- Carries the motor of a ball-throwing wheel at the end of a tube, and also a finger guard round part of the wheel.
- Datum: the shaft axis and the motor's front face. Angles run from the throwing direction, positive toward the ball.
- Motor behind: 40 mm pilot, 3 mm high; four M6 threads, 12 mm deep, on a 33 mm radius at 45° to the throw.
- Supporting tube behind: 100 mm outside, 96 mm inside.
- Wheel in front: 150 mm across, from 10 to 70 mm off the datum; hollow inside a 45 mm radius.
- Guard: inner radius 77.5 mm, from -70° to +26°.
- In one of the two places, the tube's foot has M6 cap screws 45 mm to each side of the axis, both ways; a key must reach them from the wheel's side.
- Load: 400 N across the shaft, 40 mm from the datum.
- 1,200 a year.

Motor seat and guard support can be one flat plate, so I laser-cut it from 6 mm S235. A 100 mm disc matches the tube's outside for the weld. On the guard's side the disc grows into a wing with a 77.5 mm radius, and the guard is welded along this edge. As both come from one cut, the guard runs true to the shaft, 2.5 mm off the wheel.

The 40.3 mm bore centres the motor, and four 6.6 mm holes take its screws. Their heads lie within the wheel's hollow. The plate itself ends 4 mm short of the wheel.

The load bends the plate with 400 × 40 = 16 N m, or about 170 N at each screw. Over the 15 mm to the tube, on a strip 30 mm wide, this gives some 14 MPa.

The wing would cover one of the foot's screws, so an 11 mm hole lets its 10 mm head and the key through.

The model, in build123d:

```python
"""Pod face. A disc for the motor, with a wing that carries the guard."""

import math
from build123d import *

def sin(a):
    return math.sin(math.radians(a))


def cos(a):
    return math.cos(math.radians(a))


SIDES = (-1, 1)
CLEAR = {3: 3.4, 4: 4.5, 5: 5.5, 6: 6.6, 8: 9, 10: 11}  # clearance holes by thread
WHEEL_D = 150
GUARD_R = WHEEL_D / 2 + 2.5
GUARD_START, GUARD_ARC, WING_ROOT = -70, 96, 30  # from the throw toward the ball; its wing widens toward the pod
MOTOR_PILOT = 40
MOTOR_BOLTS = [(33 * cos(a), 33 * sin(a)) for a in range(45, 360, 90)]
POD_D = 100
POD_T = 6
POD_BOLTS = [(a * 45, b * 45) for a in SIDES for b in SIDES]
CAP_HEAD = {4: 7, 5: 8.5, 6: 10, 8: 13}  # ISO 4762


def holes(places, d):
    with BuildSketch() as circles, Locations(*places):
        Circle(d / 2)
    return circles.sketch


with BuildPart() as face:
    with BuildSketch():
        with BuildLine():
            wing = CenterArc((0, 0), GUARD_R, GUARD_START, GUARD_ARC)
            disc = CenterArc((0, 0), POD_D / 2, GUARD_START + GUARD_ARC + WING_ROOT, 360 - GUARD_ARC - 2 * WING_ROOT)
            Line(wing @ 1, disc @ 0)
            Line(disc @ 1, wing @ 0)
        make_face()
        Circle((MOTOR_PILOT + 0.3) / 2, mode=Mode.SUBTRACT)
        add(holes(MOTOR_BOLTS, CLEAR[6]), mode=Mode.SUBTRACT)
        add(holes([POD_BOLTS[2]], CAP_HEAD[6] + 1), mode=Mode.SUBTRACT)  # the way to the pod's screw behind the wing
    extrude(amount=POD_T)

result = face.part
```
